High-voltage cables on a seabed vehicle are joined in an oil-filled aluminium box. The box needs a cover that opens its whole top for work on the terminals.

- Box: 460 × 270 mm outside, with walls of 20 mm.
- Eight M8 threads in its rim, from the centre: 127 mm each side across; −222, −105, 95 and 222 along.
- A rubber gasket, 3 mm thick, lies in a step 2.4 mm deep round the opening. The cover must press it flat while resting on the metal rim.
- The oil is kept up to 0.7 bar above the sea.
- Air must be let out at the top when the box is filled, 180 mm from the centre along its length, through an opening closed by an M20 × 1.5 plug with a thread 14 mm long.
- Sea water outside.
- Two each year.

The cover has to stay flat between screws up to 254 mm apart, or the gasket loses its squeeze of 0.6 mm. It is a plain plate of 6061-T6, the box's own metal, 15 mm thick. Over the opening of 420 × 230 mm, 0.7 bar pushes with 6.8 kN, or 0.85 kN a screw. The short ends have no screw between their corners, so the plate bends there like a beam 254 mm long, and the pressure lifts it by about 0.2 mm at the middle of each end. The rubber's own push adds about 0.1 mm. That leaves the gasket some 0.3 mm of squeeze, a tenth of its thickness, which still holds 0.7 bar. The thickness also gives the plug's 14 mm thread its full length.

The underside is faced, because it seals on the gasket and rests on the rim. Nothing else is shaped: the gasket's step is in the box, so a scratched cover can simply be faced again. It is anodised against the sea, which also creeps in between cover and rim, and so it is anodised anew after each facing.

Eight 9 mm holes take the screws, and one M20 × 1.5 thread, 180 mm from the centre, lets the air out. The outline matches the box, with square corners.

The part in build123d (millimetres):

```python
"""Termination lid."""

from build123d import *

CLEAR = {3: 3.4, 4: 4.5, 5: 5.5, 6: 6.6, 8: 9, 10: 11, 12: 13.5, 16: 17.5, 24: 26}
BOX = (460, 270)
COVER_H = 120
BLEED_AT = (180, 0)
COVER_ROOM = 105
BOX_SCREWS = [(x, y) for x in (-222, -105, 95, 222) for y in (-127, 127)]


def holes(d, points=((0, 0),)):
    """Round holes in the sketch that is open."""
    with Locations(*points):
        Circle(d / 2, mode=Mode.SUBTRACT)


def flat(size, *drilled, corner=5):
    """A rectangular plate with holes (d, points)."""
    with BuildPart() as plate:
        with BuildSketch():
            RectangleRounded(size[0], size[1], corner) if corner else Rectangle(size[0], size[1])
            for d, points in drilled:
                holes(d, points)
        extrude(amount=size[2])
    return plate.part


result = flat((*BOX, COVER_H - COVER_ROOM), (CLEAR[8], BOX_SCREWS), (20, [BLEED_AT]), corner=0)
```
